The left rear corner of a robot's base needs a cover that a technician can pull off backwards to reach the wiring, with the upright above it left in place.

Datum: x from the machine's middle toward the left side, y rearward from the upright's front face, z up from the bench.

- The front hood ends at y -0.3. Its top is at z 166, its side at x 390, the edge between them rounded to 12 mm, and its skirt ends at z 12. The wing must continue these faces.
- The upright fills x 358 to 388, y 0 to 100, and stands on a deck at z 152.
- A table bed's side is at x 224.
- The base ends at y 240, with a 1.5 mm rear panel that stands inside the wing. The panel reaches out to x 388.2 and from z 14 up to 164.2, its upper corner rounded to 10.5 mm.
- Two posts with M4 threads end at z 164.5, at x 334, y 9 and 115. They are zinc-plated and earthed through the deck. The base holds 230 V wiring, so the wing must be earthed through them.
- The floor plate's edge is at x 388 and its underside at z 14.

It may be leant on. 300 a year.

The wing carries on the hood's faces, so it is bent sheet: 1.5 mm DC01, laser cut and powder coated white. At that thickness its top lies on the posts at z 164.5 and comes out flush at 166. The underside is masked from the coat where it lies on the posts, so that bare metal meets them and the wing is earthed.

One large bend, 12 mm outside, joins the top to the side wall. The top reaches inward to x 224.3, 0.3 mm from the table bed, and a 0.6 mm seam is left to the hood.

The wing has to slide off to the rear past a fixed upright. So the top and its bend are notched from the front edge back to y 100.5, from x 357.5 outward. Below the notch the side wall runs on past the upright in one piece.

The wall's foot turns in 7.5 mm under the floor plate. This hook stiffens the wall's edge and keeps it from lifting, and the plate's edge, 0.5 mm behind the wall, backs it when someone leans on it. Two M4 screws in the top hold the wing; with them out, it draws back.

CAD program (FreeCAD, mm):

```python
"""Rear wing left. Service cover behind the upright.

z = 0 is the top's outer face, 166 above the bench, and the machine's left side lies toward -x; y is the brief's.
"""

import math

import FreeCAD as App
import Part
from FreeCAD import Vector

SIDES = {"left": -1, "right": 1}
CLEAR = {3: 3.4, 4: 4.5, 5: 5.5, 6: 6.6, 8: 9.0}
BASE_W, BASE_D = 780, 745
SKIRT_Z, SHELL_Z = 12, 166
SHELL_T = 1.5
SHELL_R = 12
SEAM = 0.3
HOOK, HOOK_R = 7.5, 0.8  # the side walls' return under the floor plate
SHELL_SCREW_X = 334
REAR_WING_SCREWS_Y = (514, 620)
POST = 30
FRAME_W = 776
POST_X = (FRAME_W - POST) / 2
Y_UNIT_X = 167
Y_BED_W = 114
UPRIGHT, UPRIGHT_Y = (30, 100), 555


def block(x, y, z):
    """A box; each size is a (from, to) pair."""
    return Part.makeBox(x[1] - x[0], y[1] - y[0], z[1] - z[0], Vector(x[0], y[0], z[0]))


def profile(corners, size):
    """Extrudes a square-cornered outline (x, z) along Y; a third number rounds that corner."""
    start, end = size
    points = [Vector(c[0], start, c[1]) for c in corners]
    bends = []
    for i, c in enumerate(corners):
        p = points[i]
        r = c[2] if len(c) > 2 else 0
        a = (points[i - 1] - p).normalize()
        b = (points[(i + 1) % len(points)] - p).normalize()
        middle = p + (a + b) * (r * (1 - math.sqrt(0.5)))
        bends.append((r, p + a * r, middle, p + b * r))
    edges = []
    for i, (r, first, middle, last) in enumerate(bends):
        edges.append(Part.LineSegment(bends[i - 1][3], first).toShape())
        if r:
            edges.append(Part.Arc(first, middle, last).toShape())
    return Part.Face(Part.Wire(edges)).extrude(Vector(0, end - start, 0))


WING_Y = UPRIGHT_Y - UPRIGHT[1] / 2


def shoulder(depth, length, width):
    """A strip on z = 0 that rounds over into the right side wall, which ends in a return under the floor plate."""
    half = BASE_W / 2
    return profile(
        [
            (half - HOOK, -depth),
            (half, -depth, HOOK_R + SHELL_T),
            (half, 0, SHELL_R),
            (half - width, 0),
            (half - width, -SHELL_T),
            (half - SHELL_T, -SHELL_T, SHELL_R - SHELL_T),
            (half - SHELL_T, -depth + SHELL_T, HOOK_R),
            (half - HOOK, -depth + SHELL_T),
        ],
        length,
    )


s = SIDES["left"]

sheet = shoulder(SHELL_Z - SKIRT_Z, (SEAM, BASE_D - WING_Y), (BASE_W - Y_BED_W) / 2 - Y_UNIT_X - SEAM)
sheet = sheet.cut(block((POST_X - UPRIGHT[0] / 2 - 0.5, BASE_W), (0, UPRIGHT[1] + 0.5), (-SHELL_R - 1, 1)))
for y in REAR_WING_SCREWS_Y:
    sheet = sheet.cut(Part.makeCylinder(CLEAR[4] / 2, SHELL_T, Vector(SHELL_SCREW_X, y - WING_Y, -SHELL_T)))
if s < 0:
    sheet = sheet.mirror(Vector(0, 0, 0), Vector(1, 0, 0))

result = sheet
Part.show(result)
```
